On a vertical grill, a 20 mm square arm that carries the spit motor tips up about a cross hinge, and this piece ties the arm to the hinge. Distances are from the hinge axis: the arm comes in from the front and ends 5 mm behind it. Underneath, a 6 mm steel leaf with a straight top edge, from 95 mm in front to 30 mm behind, is welded on. The hinge resists with up to 29 N m as the cook tips the arm. The arm has to be removable for service, and must not rattle. Hot, greasy air surrounds the part. Yearly need: 1,500.

A length of 25 mm square tube with 2 mm wall does the job, because its 21 mm bore takes the 20 mm arm with 0.5 mm of play a side. It is stainless 304, sawn to 143 mm. That covers the whole 125 mm leaf, with 15 mm over at the front and 3 mm at the rear, so the weld has tube along its full length.

The mouth is 110 mm ahead of the axis, so 115 mm of the arm sits inside. The set screw described below holds the arm on the tube's floor, 1 mm clear of the top wall. As the arm is tipped up, it bears on that screw and on the floor at its rear end, 115 - 22 = 93 mm apart, so the hinge's 29 N m becomes a pair of forces of about 29/0.093 = 310 N. As it is pushed down again, it pries over the mouth's lower edge, only 22 mm from the screw, which must then hold 29/0.022 = 1,300 N. The walls take both.

To stop the rattle and still let the arm out, a 9 mm hole in the top wall, 22 mm from the mouth, passes an M8 set screw that presses the arm on the floor of the tube. An M8 weld nut on top of the wall, over the hole, carries the screw's thread. Tightened to 3 N m, the screw presses with about 3/(0.2 × 0.008) = 1,900 N, more than the 1,300 N it must hold.

The part in CadQuery (millimetres):

```python
"""Arm socket. z runs to the rear from the mouth, which lies 110 mm ahead of the hinge axis; -y is up."""

import cadquery as cq

TUBE = 25
TUBE_R = 2.5
SLEEVE_WALL = 2
SOCKET = 143
SOCKET_SCREW_AT = 22
M8_CLEAR = 9


def square_tube(size, wall, length, r=TUBE_R):
    """Along z from 0."""
    bore = size - 2 * wall
    outer = (
        cq.Workplane("XY")
        .rect(size, size)
        .extrude(length)
        .edges("|Z")
        .fillet(r)
    )
    inner = (
        cq.Workplane("XY")
        .rect(bore, bore)
        .extrude(length)
        .edges("|Z")
        .fillet(r - wall)
    )
    return outer.cut(inner)


screw_hole = (
    cq.Workplane("XZ", origin=(0, 0, SOCKET_SCREW_AT))
    .circle(M8_CLEAR / 2)
    .extrude(TUBE)
)

result = square_tube(TUBE, SLEEVE_WALL, SOCKET).cut(screw_hole)
```
